What holds a carbon propeller down on its motor? Four M3 screws do, but their 5.5 mm heads must not bite into the laminate. Design the piece between heads and hub.

Datum is the hub's top face, on the rotor's axis. The hub is 36 mm across and 8 mm thick. The motor's spigot, 10 mm in diameter, comes through it and stands 3 mm proud. The screws stand on a 23 mm circle, equally spaced, and are tightened to 0.6 N m, about 1 kN each. The propeller pulls upward with 72 N, turns at up to 3,700 rpm and takes 2.4 N m, which friction in the joint has to carry. Balance matters. The crew changes damaged propellers outdoors. Quantity: 80 a year.

Friction needs 2.4 N m / 11.5 mm = 209 N at the screw circle, or about 1 kN of clamping at a friction of 0.2. The screws give 4 kN, so grip is ample and the laminate is the concern. Under four bare heads that force would press on 59 mm², at 68 MPa. A ring 32 mm across bears on 686 mm², at 6 MPa on average. Round the screws it is more: at the usual 30°, each head's load widens from 5.5 to 9 mm through 3 mm of ring, and so presses on 218 mm² in all, at about 18 MPa. That is still only about a quarter of the pressure under bare heads.

I make the ring 3 mm thick. That widens each head's load as far as the rim, and ends flush with the spigot. The 10.2 mm bore slips over the spigot and centres the ring, which keeps it in balance. The 32 mm rim leaves 1.75 mm outside the heads, and a 0.5 mm chamfer takes off its sharp edge.

It is turned from 6061 bar, parted off and faced on its seat, so that outside and bore run true. The four 3.4 mm holes are drilled in a jig. Anodising keeps bare aluminium off the carbon.

CAD program (CadQuery, mm):

```python
"""Propeller cap."""

import math
import cadquery as cq

M3_CLEAR = 3.4
PROP_SPIGOT = 10
PROP_PCD = 23
PROP_CAP_D = 32
PROP_CAP_T = 3
PROP_CAP_CHAMFER = 0.5


def bolt_circle(d):
    pitch = d * math.sqrt(0.5)
    return cq.Workplane("XY").rarray(pitch, pitch, 2, 2)


PROP_CAP_BORE = PROP_SPIGOT + 0.2

cap = (
    cq.Workplane("XY")
    .circle(PROP_CAP_D / 2)
    .extrude(PROP_CAP_T)
    .faces(">Z")
    .edges()
    .chamfer(PROP_CAP_CHAMFER)
    .cut(cq.Workplane("XY").circle(PROP_CAP_BORE / 2).extrude(PROP_CAP_T))
    .cut(bolt_circle(PROP_PCD).circle(M3_CLEAR / 2).extrude(PROP_CAP_T))
)

result = cap
```
